The winch on our rover stands on a folded aluminium hood, and the hood needs closing at both ends and fixing down. One part should do for either end.

The hood is 4 mm sheet, 280 mm wide and 116 mm high outside, with 5 mm inside radius at its top bends. It is open below and stands on a 5 mm aluminium tray. Measured from the hood's end, the tray runs on for 25 mm and has two M5 threads 14 mm out, 90 mm either side of the centreline.

When the line snags the winch pulls upward off-centre, and the worse-placed screw sees about 550 N. Your part is welded to the hood before painting. Spray and rain reach it all the time.

One bent sheet can both close the hood and hold it down: an upright wall with a foot turned outward. I make it in 4 mm 5052, the hood's own thickness, so the weld heats both evenly.

The wall is 271.9 mm wide and slips inside the hood, with its outer face flush with the hood's end. Its top corners are rounded to 5 mm to follow the hood's bends, so the seam stays closed all round.

The foot reaches 24 mm out, within the tray's 25 mm, and has two 5.5 mm holes over the threads. From screw to bend is 9 mm. With 550 N on a strip about 27 mm wide, the foot bends at roughly 70 MPa. There is also a 10 mm hole in the wall, 45 mm up. Turned end for end, the same part fits the other side.

CAD program (CadQuery, mm):

```python
"""Winch box end."""

import cadquery as cq

WELD_GAP = 0.05  # seams are fitted as they are tacked, and drawn without their beads
BOX = (280, 460, 116)
BOX_T = 4
BOX_VENT = (95, 45)
BOX_FEET = [(x, s * (BOX[1] / 2 + 14)) for x in (-90, 90) for s in (1, -1)]

x, top = BOX[0] / 2 - BOX_T - WELD_GAP, BOX[2] - BOX_T - WELD_GAP
r = 1.25 * BOX_T

end = (
    cq.Workplane("YZ")
    .moveTo(24, 0)
    .lineTo(r, 0)
    .tangentArcPoint((-BOX_T, r + BOX_T), relative=False)
    .lineTo(-BOX_T, top)
    .lineTo(0, top)
    .lineTo(0, r + BOX_T)
    .tangentArcPoint((r, BOX_T), relative=False)
    .lineTo(24, BOX_T)
    .close()
    .extrude(x, both=True)
    .edges("|Y and >Z")
    .fillet(r)
)
end = (
    end.copyWorkplane(cq.Workplane("XZ"))
    .pushPoints([(-BOX_VENT[0], BOX_VENT[1])])
    .circle(10 / 2)
    .cutBlind(BOX_T)
)
end = (
    end.copyWorkplane(cq.Workplane("XY"))
    .pushPoints([(u, v - BOX[1] / 2) for u, v in BOX_FEET if v > 0])
    .circle(5.5 / 2)
    .cutBlind(BOX_T)
)

result = end
```
